Where a robot's lifting column enters its base, the lower edge of a square moving tube could shear a finger. A fixed guard surrounds it, made as two equal halves. Design one half.

- Moving tube: 240 mm square outside, its corners rounded to 10 mm. Its lower edge travels from 35 to 735 mm above the base plate.
- The guard stands on the base plate round a fixed block, 247.8 mm square and 15 high, its corners rounded to 12 mm. Two opposite faces of the block each have two M5 threads, 50 mm either side of the middle and 7.5 mm up.
- The halves meet in the middle of the other two sides. A strap covers each seam, with M4 screws 10 mm either side of it, at 120, 430 and 740 mm.
- The tube is already in place when the guard is fitted.
- No gap that a finger can enter.
- 400 a year.

Because the tube is already standing, each half has to come in from the side. That makes it a U: one back and two legs, bent from 2 mm DC01 sheet with two bends.

It is 252 mm across outside, so 248 inside. It slips over the 247.8 mm block and leaves 4 mm to the moving tube's flat sides, too little for a finger. The height is 760 mm, which keeps 25 mm of cover when the tube's edge is at its highest.

The corners need a larger bend than the sheet does. The tube's are rounded to 10 mm, so bends of 2 mm inside would open the gap there to 9 mm, and a fingertip could enter. Both bends are therefore 11 mm inside. That narrows the corner gap to 5.2 mm and still clears the block's corners by 0.6 mm. ISO 13857 asks for 10 mm between a slot of that width and the danger, and the tube's edge is never less than 25 mm down.

Each leg stops 0.5 mm short of the middle, so two halves never butt before they seat on the block. The straps hide the 1 mm seam.

Two 5.5 mm holes at the foot take the screws into the block. The three holes along each leg are tapped M4, since nobody can hold a nut behind them once the tube is there. Two millimetres give nearly three threads, enough for a cover strap.

CAD program (build123d, mm):

```python
"""Shroud half."""

from dataclasses import dataclass
from build123d import *

PITCH = {3: 0.5, 4: 0.7, 5: 0.8, 6: 1, 8: 1.25, 10: 1.5, 12: 1.75, 16: 2}
CLEARANCE = {3: 3.4, 4: 4.5, 5: 5.5, 6: 6.6, 8: 9, 10: 11, 12: 13.5}
CAP_HEAD = {3: (5.5, 2.5), 4: (7, 3), 5: (8.5, 4), 6: (10, 5), 8: (13, 6), 10: (16, 8), 12: (18, 10)}  # ISO 4762: head, key
SUNK_HEAD, SUNK_BELOW = 2.24, 0.3  # ISO 10642: head in diameters, and how far it lies under the face
DECK_Z = 100
COLUMN_PLATE = (450, 20)
PLATE_TOP = DECK_Z + COLUMN_PLATE[1]
SHROUD, SHROUD_TOP = (252, 2), 880  # the moving tube's lower edge never leaves it; the gap to that tube is 4 at the flat sides and 5.2 at the corners
SHROUD_BEND = 11  # inside radius: it follows the moving tube's corners of 10, and clears the block's of 12
SHROUD_STRAP = (40, 3, (120, 430, 740))  # over each of its two seams: width, thickness, the screws' heights
MAST_FLANGE = (247.8, 15)
UP = Vector(0, 0, 1)
BELOW = (Align.CENTER, Align.CENTER, Align.MAX)


def bent_section(path, thickness, bend=0):
    """The section of a bent sheet. path: its outer corners, turning left; bend: the inner radius, one thickness unless given."""
    bend = bend or thickness
    points = [Vector(*p) for p in path]
    normals = [UP.cross((b - a).normalized()) for a, b in zip(points, points[1:])]
    inner = [p + (m + n) * (thickness / (1 + m.dot(n))) for p, m, n in zip(points, normals[:1] + normals, normals + normals[-1:])]
    with BuildSketch() as section:
        with BuildLine():
            FilletPolyline(points, radius=bend + thickness)
            FilletPolyline(inner, radius=bend)
            Line(points[0], inner[0])
            Line(points[-1], inner[-1])
        make_face()
    return section.sketch


def both_sides(points, z=0):
    return [Vector(side * x, y, z) for x, y in points for side in (-1, 1)]


def inward(point):
    return Vector(-point.X, -point.Y, 0).normalized()


@dataclass(frozen=True, eq=False)
class Drilling:
    """A hole from at along a direction: drilled to d and depth, then tapped, reamed, countersunk or counterbored."""

    at: Vector
    along: Vector
    d: float
    depth: float
    tap: float = 0
    tap_depth: float = 0
    pitch: float = 0
    sink: float = 0
    counterbore: tuple = ()
    ream: bool = False

    def seat(self, lift=0):
        """Where a screw's head bears, lift above the mouth."""
        below = self.counterbore[1] if self.counterbore else SUNK_BELOW if self.sink else 0
        return Plane(self.at + self.along * (below - lift), z_dir=-self.along).location


def tapped(points, along, m, depth, through=False, pitch=0):
    pitch = pitch or PITCH[m]
    return [Drilling(Vector(p), Vector(along or inward(p)), round(m - pitch, 1), depth if through else depth + 3 * pitch, m, depth, pitch) for p in points]


def plain(points, along, d, depth, **more):
    return [Drilling(Vector(p), Vector(along or inward(p)), d, depth, **more) for p in points]


def passing(points, along, m, depth, sunk=False, counterbore=0):
    return plain(points, along, CLEARANCE[m], depth, sink=round(SUNK_HEAD * m + 2 * SUNK_BELOW, 2) if sunk else 0, counterbore=(CAP_HEAD[m][0] + 0.5, counterbore) if counterbore else ())


def drill(*patterns):
    """Cuts patterns of like holes from the part being built."""
    for holes in patterns:
        first = holes[0]
        with Locations(*[Plane(hole.at, z_dir=-hole.along) for hole in holes]):
            if first.sink:
                with Locations((0, 0, 1)):
                    Cone(first.d / 4, first.sink / 2 + 1, first.sink / 2 + 1 - first.d / 4, rotation=(0, 0, 45), align=BELOW, mode=Mode.SUBTRACT)
            if first.tap_depth < first.depth:
                Cylinder(first.d / 2, first.depth, align=BELOW, mode=Mode.SUBTRACT)
            if first.tap:
                Cylinder(first.tap / 2, first.tap_depth, align=BELOW, mode=Mode.SUBTRACT)
            if first.counterbore:
                Cylinder(first.counterbore[0] / 2, first.counterbore[1], align=BELOW, mode=Mode.SUBTRACT)


SHROUD_PATH = [(-SHROUD[0] / 2, -0.5), (-SHROUD[0] / 2, -SHROUD[0] / 2), (SHROUD[0] / 2, -SHROUD[0] / 2), (SHROUD[0] / 2, -0.5)]
SHROUD_HOLES = passing(both_sides([(50, -SHROUD[0] / 2)], MAST_FLANGE[1] / 2), (0, 1, 0), 5, SHROUD[1])
SEAM_THREADS = [hole for side in (-1, 1) for hole in tapped([(side * SHROUD[0] / 2, -SHROUD_STRAP[0] / 4, z) for z in SHROUD_STRAP[2]], (-side, 0, 0), 4, SHROUD[1], through=True)]

with BuildPart() as half:
    extrude(bent_section(SHROUD_PATH, SHROUD[1], SHROUD_BEND), SHROUD_TOP - PLATE_TOP, dir=UP)
    drill(SHROUD_HOLES, SEAM_THREADS)

result = half.part
```
